- Carries two cameras and a lamp on an underwater vehicle's tilting head; 20 a year.
- Datum: the tilt axis, at mid-width. The plate's back is 25 mm behind it.
- Cameras: aluminium, 68 mm across, centred 65 mm above and 19 mm below. Each has two M5 threads in its back, 54 mm apart, one above the other, and a cable fitting 18.5 mm over its corners.
- Lamp: 102 mm below, with a 36 mm tail to be gripped.
- Drive arm: on the starboard edge, 49 mm from mid-width, with M5 screws 24 and 46 mm above the axis, 8 mm ahead of the plate's back. It turns with up to 9 N m. On the axis, its shaft's M5 screw and 15 mm washer stand 6 mm out of the arm's inner face, and the washer reaches 2.5 mm behind the plate's front.
- An M5 cable clip goes on the back, 36 mm to port and 33 mm up.
- The head swings up into a slot 108 mm wide.
- Sea water.

Three anodised housings hang on this plate. Acetal keeps their metal apart, needs no coating and weighs half as much as aluminium. It is milled from 20 mm plate.

Each camera sits 8 mm deep in a 68.2 mm pocket, which locates it and takes side knocks off its two screws. A 24 mm hole behind lets the cable fitting through. The lamp's tail slides in a 36.1 mm bore, and a set screw coming up from the foot pinches it, so it can be moved fore and aft.

At the top the outline is a 49 mm radius round the upper camera: 15 mm of wall, and 98 mm of width in the 108 mm slot. Lower down it narrows to a rounded foot. At the axis the starboard edge is cut back 9 mm, clear of the washer on the drive's shaft.

The drive arm's threads run 17 mm deep and stop about 2 mm short of the upper camera's pocket. The 9 N m put 410 N on each screw, which presses the plastic with only 5 N/mm².

The part in CadQuery (millimetres):

```python
"""Tilt plate. Drawn to port of (x) and above (y) the tilt axis, its thickness forward from z = 0 on its back, 25 mm behind the axis."""

import math
import cadquery as cq

TILT_ARM_SCREWS = (24, 46)
TILT_PLATE_W = 98
TILT_PLATE_T = 20
TILT_PLATE_FOOT = -144
CAMERA_SINK = 8
STACK_U = (65, -19, -102)  # stills camera, video camera and light, above the tilt axis
HEAD_CLIP = (36, 33)
CAMERA_D = 68
CAMERA_PCD = 54
LIGHT_TAIL_D = 36
CLEAR = {3: 3.4, 4: 4.5, 5: 5.5, 6: 6.6, 8: 8.5}
SIDES = (-1, 1)


def belt(*circles):
    """The outline that runs anticlockwise round circles (x, y, radius); it leaves those with a negative radius outside."""
    turns = [math.atan2(b[1] - a[1], b[0] - a[0]) - math.acos((a[2] - b[2]) / math.dist(a[:2], b[:2])) for a, b in zip(circles, circles[1:] + circles[:1])]
    outline = cq.Workplane("XY")
    for k, (x, y, r) in enumerate(circles):
        sweep = (turns[k] - turns[k - 1]) % math.copysign(math.tau, r)
        start, middle, end = [(x + r * math.cos(a), y + r * math.sin(a)) for a in (turns[k - 1] + sweep * f for f in (0, 0.5, 1))]
        outline = outline.lineTo(*start) if k else outline.moveTo(*start)
        outline = outline.threePointArc(middle, end)
    return outline.close()


w, t = TILT_PLATE_W / 2, TILT_PLATE_T
front = cq.Workplane("XY", origin=(0, 0, t))
back = cq.Workplane("XY")
foot = cq.Workplane("XZ", origin=(0, TILT_PLATE_FOOT, 0))
side = cq.Workplane("ZY", origin=(-w, 0, 0))

result = (
    belt((0, STACK_U[0], w), (-w + 10, 20, 10), (-w - 6, -6, -16), (-12, TILT_PLATE_FOOT + 28, 28), (12, TILT_PLATE_FOOT + 28, 28), (w - 10, -10, 10))
    .extrude(t)
    .copyWorkplane(front)
    .pushPoints([(0, u) for u in STACK_U[:2]])
    .cboreHole(24, CAMERA_D + 0.2, CAMERA_SINK)
    .copyWorkplane(front)
    .pushPoints([(0, u + s * CAMERA_PCD / 2) for u in STACK_U[:2] for s in SIDES])
    .hole(CLEAR[5])
    .copyWorkplane(front)
    .pushPoints([(0, STACK_U[2])])
    .hole(LIGHT_TAIL_D + 0.1)
    .copyWorkplane(foot)
    .pushPoints([(0, t / 2)])
    .hole(6, STACK_U[2] - TILT_PLATE_FOOT)
    .copyWorkplane(side)
    .pushPoints([(t / 2 - 2, u) for u in TILT_ARM_SCREWS])
    .hole(5, 17)
    .copyWorkplane(back)
    .pushPoints([HEAD_CLIP])
    .circle(5 / 2)
    .cutBlind(13)
)
```
